- Job: the hub of a winch drum, on which a robot winds the webbing that lifts it.
- Webbing: 38 mm wide, 0.6 mm thick, 11 m long; the full coil may be 100 mm across. Its end is a sewn eye round a 5 mm pin, 35 mm long, and must be replaceable.
- Shaft: 12 mm, with a 4 x 4 x 32 key that stands up to 7.5 mm from the axis.
- Side flanges are screwed to both ends with three M3 screws each on a 27 mm circle, and stand 40 mm apart.
- Load: 410 N in the webbing if one strap takes everything; the motor stalls at 30 N m.
- Outdoors, dry; 80 a year.

The webbing's length limits the core. At 38 mm diameter the room up to 100 mm holds π/4 x (100² - 38²) / 0.6 = 11.2 m, just over what is needed.

The end is held by shape, not by a clamp. A 6.5 mm hole runs the length of the core, 13.5 mm from the axis, and opens to the outside by a 2.4 mm slit. The eye on its pin measures 6.2 mm and slides in from the end; the doubled webbing passes the slit, the 5 mm pin can't. Over 4 mm of metal stays between this hole and the shaft's.

The core is turned from 6061, 40 mm long, then slotted and drilled. The keyway lies opposite the anchor. At stall the key presses with 30 N m / 6.75 mm = 4.4 kN on 1.5 x 28 mm, about 106 MPa, which the alloy bears. The threads for the flange screws go 8 mm deep and miss both.

The part in CadQuery (millimetres):

```python
"""Drum core. The strap's sewn eye slides into the keyhole, with a pin in it that can't pass the slit."""

import cadquery as cq

LEAD_IN = 0.5
PITCH = {3: 0.5, 4: 0.7, 5: 0.8, 6: 1, 8: 1.25}
DRUM_CORE = 38
DRUM_W = 40
DRUM_PCD = 27
WINCH_SHAFT = 12
WINCH_KEY = (4, 32)
KEYWAY_TO = 7.8
ANCHOR_X = -13.5
ANCHOR_HOLE = 6.5
ANCHOR_SLIT = 2.4


def tapped(m, depth, top):
    """Threads to a depth; a blind one is drilled three pitches further and ends in the drill's point."""
    core, end = (m - PITCH[m]) / 2, depth + 3 * PITCH[m]
    return (
        cq.Workplane("XZ")
        .polyline([
            (0, top),
            (m / 2, top),
            (m / 2, top - depth),
            (core, top - depth),
            (core, top - end),
            (0, top - end - 0.6 * core),
        ])
        .close()
        .revolve(360, (0, 0), (0, 1))
    )


core = (
    cq.Workplane("XY")
    .circle(DRUM_CORE / 2)
    .circle((WINCH_SHAFT + 0.02) / 2)
    .extrude(DRUM_W / 2, both=True)
    .faces(">Z")
    .edges(cq.selectors.RadiusNthSelector(0))
    .chamfer(LEAD_IN)
)

keyway = cq.Workplane("XY").box(KEYWAY_TO, WINCH_KEY[0], DRUM_W, centered=(False, True, True))
anchor = cq.Workplane("XY").center(ANCHOR_X, 0).circle(ANCHOR_HOLE / 2).extrude(DRUM_W / 2, both=True)
slit = (
    cq.Workplane("XY")
    .box(DRUM_CORE + ANCHOR_X, ANCHOR_SLIT, DRUM_W, centered=(False, True, True))
    .translate((-DRUM_CORE, 0, 0))
)
core = core.cut(keyway).cut(anchor).cut(slit)

thread = tapped(3, 8, DRUM_W / 2)
for side in (thread, thread.mirror("XY")):
    for k in range(3):
        core = core.cut(side.translate((DRUM_PCD / 2, 0, 0)).rotate((0, 0, 0), (0, 0, 1), 360 * k / 3))

result = core
```
